An inductive switch has to tell when a gripper's right jaw is closed. This part rides in the jaw and is what the switch sees. Datum: floor of the jaw's slot, and the gripper's centre with the jaw closed; mm.

- Slot: 8.5 wide, from an end wall at x 20 to the jaw's open end at x 32.
- An M2 thread in the end wall, along x, 2 above the floor and 2 to the -y side of the middle (x outward, z up).
- Fixed roof above the slot: 5.7.
- Switch: M8, axis at x 29, face 6.3 above the floor. It responds within 1.2 and surely lets go beyond 2.15.
- The jaw moves 3 outward; the signal belongs to the last 0.3 of closing.
- Setting range: 2.5 inward and 1.5 outward, from the open end with the switch in place, and locked against shocks.
- 2,000 a year.

The switch needs a clear step in steel, near enough to respond and then far enough to let go. I mill a small two-level block from free-cutting steel.

The nose is 5.5 high, 0.8 under the switch and 0.2 under the fixed roof. The foot is 3.9 high, which leaves 2.4, beyond the 2.15 at which the switch lets go. The nose lies outboard and is 3.3 long, so it moves off the switch's axis as the jaw opens.

The block is 8 long and 8.4 wide, an easy fit in the slot. Two holes run through it along x, 2 either side of the middle. One, 2.2 across, passes a screw into the jaw's thread and draws the cam in. The other is threaded M2 for a set screw that pushes against the end wall. Tightened against each other, they set the position and lock it.

CAD program (build123d, mm):

```python
"""Switch cam. For the right jaw: its nose lies outboard, and reports closed.

The origin is the middle of its underside, on the slot's floor; in the basic setting, with the jaw closed, it lies 28 from the gripper's centre."""

from math import radians, tan
from build123d import *

DRILL_POINT = 140
CAM_LENGTH, CAM_WIDTH, CAM_HEIGHT, CAM_FOOT, CAM_NOSE = 8, 8.4, 5.5, 3.9, 3.3
CAM_M = 2
CAM_SCREW_Y = 2
CAM_SCREW_Z = 2
CAM_HOLE_D = 2.2
STANDING = (Align.CENTER, Align.CENTER, Align.MIN)


def turned(profile):
    """A solid of revolution about Z from (radius, z) corners."""
    return Solid.revolve(Face(Wire.make_polygon([(r, 0, z) for r, z in profile])), 360, Axis.Z)


def point_length(d):
    return d / 2 / tan(radians(DRILL_POINT / 2))


def holes(places, d, depth, mouth=0.0, pointed=False):
    """Holes with a chamfered mouth and a flat or drilled bottom."""
    rim = [(d / 2 + mouth, 0), (d / 2, -mouth)] if mouth else [(d / 2, 0)]
    with Locations(*places):
        add(turned([(0, 0), *rim, (d / 2, -depth), (0, -depth - pointed * point_length(d))]), mode=Mode.SUBTRACT)


with BuildPart() as cam:
    Box(CAM_LENGTH, CAM_WIDTH, CAM_FOOT, align=STANDING)
    with Locations(((CAM_LENGTH - CAM_NOSE) / 2, 0)):
        Box(CAM_NOSE, CAM_WIDTH, CAM_HEIGHT, align=STANDING)
    for side, d in ((-1, CAM_HOLE_D), (1, CAM_M)):
        holes([Plane((CAM_LENGTH / 2, side * CAM_SCREW_Y, CAM_SCREW_Z), z_dir=(1, 0, 0)).location], d, CAM_LENGTH)

result = cam.part
```
